- Purpose: hold one row of 21 contacts in a cable socket and set the height of a second row above it, before a tongue is moulded round both.
- Datum: mouth centre on the board's face; y inward, z up; mm.
- Own row: 0.15 thick, 0.50 pitch, x = −4.75 to 5.25, underside at z = 1.645; level from y = 1.73 on 7 grounds and y = 2.12 on 14 signals, ahead of which the tips dip 30° into the tongue and end at y = 1.39 and 1.78; 0.30 wide to y = 4.15, then 0.20; turns down to leave at y = 6.8.
- Second row: lowered from above, x = −5.25 to 4.75, underside at z = 2.575, same widths and front ends.
- Tongue to come: y = 0.85 to 4.15, plastic from z = 1.695 to 2.675. Its melt must reach the nose, and its mould closes on both rows' outer faces.
- A second carrier rests on top, from y = 5.4 rearward.
- Temperature: a second moulding shot, then reflow at 260 °C.
- Quantity: 1,000,000 a year.

Both rows must stay at their heights while melt is forced round them, so this carrier has to reach forward between them. It is insert-moulded round its own row in PPS with 40% glass, which withstands the later shot and reflow.

A stepped bar from y = 5.4 holds the roots. Four fingers, 0.9 wide, run forward from it to pads 1.9 wide and 0.8 long, starting at y = 2.35. The pads are 0.98 thick, the tongue's full plastic thickness, so they back the blades against the mould. Gaps of 0.6 between them let the melt through to the nose.

The second row drops into grooves 0.10 deep, whose floors set its height. At the blades each groove is 0.40 wide at the mouth and about 0.35 at the floor. The 15° flanks lead the 0.30 blades in, and ribs between the grooves keep their pitch. The outermost blade of each row lies beyond the pads, and the grounds' tips run 0.96 ahead of them; both need support from the next mould.

CAD program (CadQuery, mm):

```python
"""Lower carrier."""

from math import radians, tan
import cadquery as cq

MOUTH_H = 2.83
MOUTH_DEPTH = 4.15  # the plug's stop
TONGUE_W = 11.2
TONGUE_T = 1.08
WAYS, PITCH, ROW_OFFSET, BLADE_W = 21, 0.5, 0.5, 0.3
SHEET = 0.3
ROOF_Z = 3.9
FACE = {"A": -1, "B": 1}
STRIP, CONTACT_R = 0.15, 0.25
LEG_Y = {"A": 6.8, "B": 8.5}
NECK_W = 0.2  # narrower inside the plastic, for 85 ohms a pair
PROUD = 0.05  # blades above the plastic
WALL = 1.25
FIT = 0.075
CLAMP_Y = {"A": 6.3, "B": 6.5}  # each carrier covers its contacts up to here
FINGERS, FINGER_PITCH, FINGER_W = 4, 2.5, 0.9  # the lower one runs on between the rows
PAD_Y, PAD_L, PAD_GAP = 2.35, 0.8, 0.6  # a pad ends each finger; the tongue's nose fills through the gaps
GROOVE_PLAY, GROOVE_FLARE = 0.05, 15  # round each row B contact at its groove's mouth; the flanks lead it in
BELLY_Z = ROOF_Z - MOUTH_H - 2 * SHEET
MID_Z = (ROOF_Z + BELLY_Z) / 2
ROOT_Y = MOUTH_DEPTH + WALL
BASE_Z = BELLY_Z + SHEET + FIT
CARRIER_W, CARRIER_X = {"A": TONGUE_W - ROW_OFFSET, "B": TONGUE_W}, {"A": ROW_OFFSET / 2, "B": 0}
ROW_X = {row: -face * ROW_OFFSET / 2 for row, face in FACE.items()}
BLADE_Z = {row: MID_Z + face * (TONGUE_T - STRIP) / 2 for row, face in FACE.items()}
BEHIND = (True, False, True)


def in_row(row, shape):
    """A copy of the shape at each way of the row."""
    return (
        cq.Workplane("XY")
        .pushPoints([(ROW_X[row] + (n - (WAYS + 1) / 2) * PITCH, 0) for n in range(1, WAYS + 1)])
        .eachpoint(lambda place: shape.val().moved(place))
    )


def make_contact(row):
    """The blade, and the neck that runs back from it and down the leg."""
    z, leg = BLADE_Z[row], LEG_Y[row]
    low, high = z - STRIP / 2, z + STRIP / 2
    bend_y, bend_z = leg - STRIP - CONTACT_R, low - CONTACT_R
    blade = cq.Workplane("XY", origin=(0, PAD_Y, z)).box(BLADE_W, MOUTH_DEPTH - PAD_Y, STRIP, centered=BEHIND)
    neck = (
        cq.Workplane("YZ")
        .moveTo(MOUTH_DEPTH, low)
        .lineTo(bend_y, low)
        .tangentArcPoint((leg - STRIP, bend_z), relative=False)
        .lineTo(leg - STRIP, 0)
        .lineTo(leg, 0)
        .lineTo(leg, bend_z)
        .tangentArcPoint((bend_y, high), relative=False)
        .lineTo(MOUTH_DEPTH, high)
        .close()
        .extrude(NECK_W / 2, both=True)
    )
    return blade.union(neck)


def make_groove(width, end):
    """Row B drops into them when the carriers are stacked; their floors set the blades' height."""
    floor, depth = BLADE_Z["B"] - STRIP / 2, STRIP - PROUD
    mouth = width / 2 + GROOVE_PLAY
    foot = mouth - depth * tan(radians(GROOVE_FLARE))
    return (
        cq.Workplane("XZ", origin=(0, PAD_Y, floor))
        .polyline([(-foot, 0), (foot, 0), (mouth, depth), (-mouth, depth)])
        .close()
        .extrude(PAD_Y - end)
    )


row = "A"

# a bar round the roots, and a shoulder that the contacts' knees and legs lie in
shoulder = BLADE_Z[row] + STRIP / 2
knee_r = CONTACT_R + STRIP
carrier = (
    cq.Workplane("YZ", origin=(CARRIER_X[row], 0, 0))
    .moveTo(ROOT_Y, BASE_Z)
    .lineTo(LEG_Y[row], BASE_Z)
    .lineTo(LEG_Y[row], shoulder - knee_r)
    .tangentArcPoint((LEG_Y[row] - knee_r, shoulder), relative=False)
    .lineTo(CLAMP_Y[row], shoulder)
    .lineTo(CLAMP_Y[row], MID_Z)
    .lineTo(ROOT_Y, MID_Z)
    .close()
    .extrude(CARRIER_W[row] / 2, both=True)
)

# the pads, grooved for row B, keep the rows in register and the blades against the housing's mould
for width, length in ((FINGER_W, ROOT_Y - PAD_Y), (FINGER_PITCH - PAD_GAP, PAD_L)):
    carrier = carrier.union(
        cq.Workplane("XY", origin=(0, PAD_Y, MID_Z))
        .rarray(FINGER_PITCH, 1, FINGERS, 1)
        .box(width, length, TONGUE_T - 2 * PROUD, centered=BEHIND)
    )
for width, end in ((BLADE_W, MOUTH_DEPTH + GROOVE_PLAY), (NECK_W, ROOT_Y)):
    carrier = carrier.cut(in_row("B", make_groove(width, end)))

carrier = carrier.cut(in_row(row, make_contact(row)))

result = carrier
```
